Design the foot on which a flowmeter's probe and display stem stand. Datum: the boss face it rests on, 44 mm across.

In the boss are an 18 mm bore, 9 mm deep; an O-ring recess out to 25.6 mm diameter, which your face must close; four M5 threads on a 35 mm circle; and a 3 mm dowel on that circle, midway between two threads, standing 3 mm proud. The screws are M5 x 16 on 1.2 mm spring washers and need at least 7 mm of thread.

Below hangs a 316L tube, 14 x 1 mm, its upper end 3 mm under the datum. Above stands a 304 tube, 22 x 3 mm, its lower end 4 mm over the datum. Both joints are permanent; the lower one is gas-tight. A 9 mm sleeve of leads passes through.

Loads: 24 bar from below, 350 N sideways 219 mm up. Up to 220 °C. 2,000 a year.

Everything except the screw and dowel holes is round about one axis, so it is turned from 304 bar and then drilled. 304 welds to both tubes.

The disc is 44 mm across, like the boss, and 7 mm thick. That leaves 16 - 1.2 - 7 = 7.8 mm of screw in the thread. Over the 25.6 mm recess, 24 bar lifts the foot with 1235 N. If the farthest screw took the whole pull alone, with the foot tilting on its opposite edge, it would carry (350 x 219 + 1235 x 21.5) / 39 = 2.6 kN, which an M5 bears.

Each tube stands in a 3 mm deep socket with 0.2 mm of play, which locates it for welding. Between the sockets 7 mm of metal remains, with a 10 mm bore for the leads. The pilot is 17.9 mm across and 6 mm long, and guides the probe into the boss before the seal is touched.

The dowel hole is 3.5 mm wide and 4 mm deep, so the dowel never bottoms. Being single, it lets the foot seat one way round only, within about 0.8°.

CAD program (CadQuery, mm):

```python
"""Stem foot."""

import cadquery as cq

BOSS_D = 44
FOOT_T = 7
SCREW_CIRCLE = 35
SCREWS = 4
SCREW_HOLE = 5.5
DOWEL_HOLE = 3.5
DOWEL_ROOM = 4
DOWEL_AT = 180 / SCREWS
STEM_D = 22
PILOT_D = 18
PILOT_L = 6
FOOT_BORE = 10
SOCKET, SOCKET_PLAY = 3, 0.2  # weld sockets of the tubes
ROD_D = 14
PILOT_R, STEM_SOCKET_R, ROD_SOCKET_R = PILOT_D / 2 - 0.05, (STEM_D + SOCKET_PLAY) / 2, (ROD_D + SOCKET_PLAY) / 2
FOOT_OUT = [(PILOT_R - 0.5, -PILOT_L), (PILOT_R, 0.5 - PILOT_L), (PILOT_R, 0), (BOSS_D / 2 - 0.5, 0), (BOSS_D / 2, 0.5)]
FOOT_RIM = [(BOSS_D / 2 - 0.3, FOOT_T), (BOSS_D / 2, FOOT_T - 0.3)]
FOOT_LOWER = [(ROD_SOCKET_R, -PILOT_L), (ROD_SOCKET_R, SOCKET - PILOT_L), (FOOT_BORE / 2, SOCKET - PILOT_L)]
FOOT_UPPER = [(STEM_SOCKET_R, FOOT_T), (STEM_SOCKET_R, FOOT_T - SOCKET), (FOOT_BORE / 2, FOOT_T - SOCKET)]

result = (
    cq.Workplane("XZ")
    .polyline([*FOOT_OUT, *FOOT_RIM[::-1], *FOOT_UPPER, *FOOT_LOWER[::-1]])
    .close()
    .revolve(360, (0, 0, 0), (0, 1, 0))
    .copyWorkplane(cq.Workplane("XY"))
    .polarArray(SCREW_CIRCLE / 2, 0, 360, SCREWS)
    .circle(SCREW_HOLE / 2)
    .cutBlind(FOOT_T)
    .copyWorkplane(cq.Workplane("XY"))
    .polarArray(SCREW_CIRCLE / 2, DOWEL_AT, 360, 1)
    .circle(DOWEL_HOLE / 2)
    .cutBlind(DOWEL_ROOM)
)
```
